Design the right-hand leg that raises a calf support from its base. Its left-hand partner does the locking; this one carries half the weight, about 140 N along its length, and the pins that end both swivelling ranges.

Origin at the lower pivot, x towards the upper one at x = 292 mm, z through the thickness, from the outer face to the inner. The lower pivot turns on an 11.9 mm steel journal. At the upper one a 10 mm spigot of a stainless clamping bolt must become one with the strut. At both ends a 40 mm disc lies against the inner face. Stop pins, 8 mm, stand 13.5 mm from each pivot on the side of negative x, and reach 4 mm into slots in these discs. At rest on a stop, the empty support puts 27 N m on one pin. If it is let go unlocked, it first falls through up to 15 degrees at the lower pivot, or 40 at the upper.

Also needed are M4 fixings for two cable clips at (130, -7.9) and (215, -5.8), and for a handset holder at (140, -3) and (160, -3). It is wiped with disinfectant. 400 a year.

Wiping with disinfectant and a bolt to be welded in point to stainless 304, cut by laser from plate.

The stop pins set the thickness. 27 N m at 13.5 mm is 2.0 kN on one pin. In 8 mm plate the mean bearing pressure is 2,000 / 64 = 31 MPa, but the load acts 2 mm outside the plate, 6 mm from its middle. That raises the peak to 31 x (1 + 6 x 6 / 8) = 170 MPa. In 6 mm plate it would be 250, above the yield of about 210. So 8 mm plate holds the support at rest, but not its fall: a load let go counts double even from no height, which makes 340 MPa, and the fall adds 27 x 0.26 = 7 J at the lower pivot, or 27 x 0.70 = 19 J at the upper. The hole yields and the pin works loose. No buffer at the pin cures this: the hole yields at 27 x 210 / 170 = 33 N m, only 6 more than the support's weight takes, and to stop even 7 J with 6 N m needs 1.2 rad, or 67 degrees. The weight must be held all the way down, which this strut cannot do alone. A rotary damper for 27 N m is far larger than the 40 mm discs, and outside the upper pivot it would find nothing to hold on to, as the bolt turns with the strut. So the lead engineer must choose before the strut is made. One way is a linear damper across each pivot: at 60 mm from it, that takes 27 / 0.06 = 450 N, a stroke of about 16 mm at the lower pivot and 42 mm at the upper, and room and fixings on base, strut and support. The other is an adjuster that holds by itself, such as a screw spindle, at each pivot in place of the left-hand lock. The dampers would leave the lock as it is. The model below has no fixings for either, and is safe only for a support that is held by hand while it is unlocked. The pin holes are reamed 0.025 mm under size for a press fit.

Each end is a 40 mm round, matching the disc it lies against. A bar 24 mm wide joins them; it meets the lower round 7 mm off centre, towards negative y. With 140 N along it the bar is hardly loaded.

The lower hole is reamed to 12 mm for the journal, and the upper to 10 mm for the bolt's spigot, which is welded. All holes but the upper one are made afterwards in one jig, so weld distortion does not shift them. The four M4 threads go right through, so clips can sit on one face and the holder on the other.

The model, in CadQuery:

```python
"""Right strut."""

import cadquery as cq

STRUT_L = 292
STRUT_W = 24
STRUT_T = 8
DISC_D = 40
PIVOT_D = 12
STOP_R = 13.5
STOP_D = 8
BOLT_SPIGOT = 10
STRUT_CLIPS = (130, 215)
HOLDER_S = 150
HOLDER_L = 32
PRESS = 0.025

STRUT_RISE = (DISC_D - STRUT_W) / 2 - 1  # how far off centre the bar meets the lower round, towards negative y
STRUT_CLIP_AT = [(s, -STRUT_RISE * (1 - s / STRUT_L) - 4) for s in STRUT_CLIPS]
HOLDER_AT, HOLDER_SCREWS = (HOLDER_S, -3 - HOLDER_L / 2), [(x, -HOLDER_L / 2) for x in (-10, 10)]

half = STRUT_W / 2
bar = (
    cq.Workplane("XY")
    .polyline([(0, -STRUT_RISE - half), (STRUT_L, -half), (STRUT_L, half), (0, half - STRUT_RISE)])
    .close()
    .extrude(STRUT_T)
    .pushPoints([(0, 0), (STRUT_L, 0)])
    .circle(DISC_D / 2)
    .extrude(STRUT_T)
)

bar = (
    bar.faces(">Z")
    .workplane(origin=(0, 0, STRUT_T))
    .pushPoints([(STRUT_L, 0)])
    .cskHole(BOLT_SPIGOT, BOLT_SPIGOT + 1, 90)
    .faces(">Z")
    .workplane(origin=(0, 0, STRUT_T))
    .pushPoints([(0, 0)])
    .cskHole(PIVOT_D, PIVOT_D + 0.8, 90)
    .faces(">Z")
    .workplane(origin=(0, 0, STRUT_T))
    .pushPoints([(x - STOP_R, 0) for x in (0, STRUT_L)])
    .hole(STOP_D - PRESS)
    .faces(">Z")
    .workplane(origin=(0, 0, STRUT_T))
    .pushPoints(STRUT_CLIP_AT + [(HOLDER_S + x, HOLDER_AT[1] - y) for x, y in HOLDER_SCREWS])
    .hole(4)
)

result = bar
```
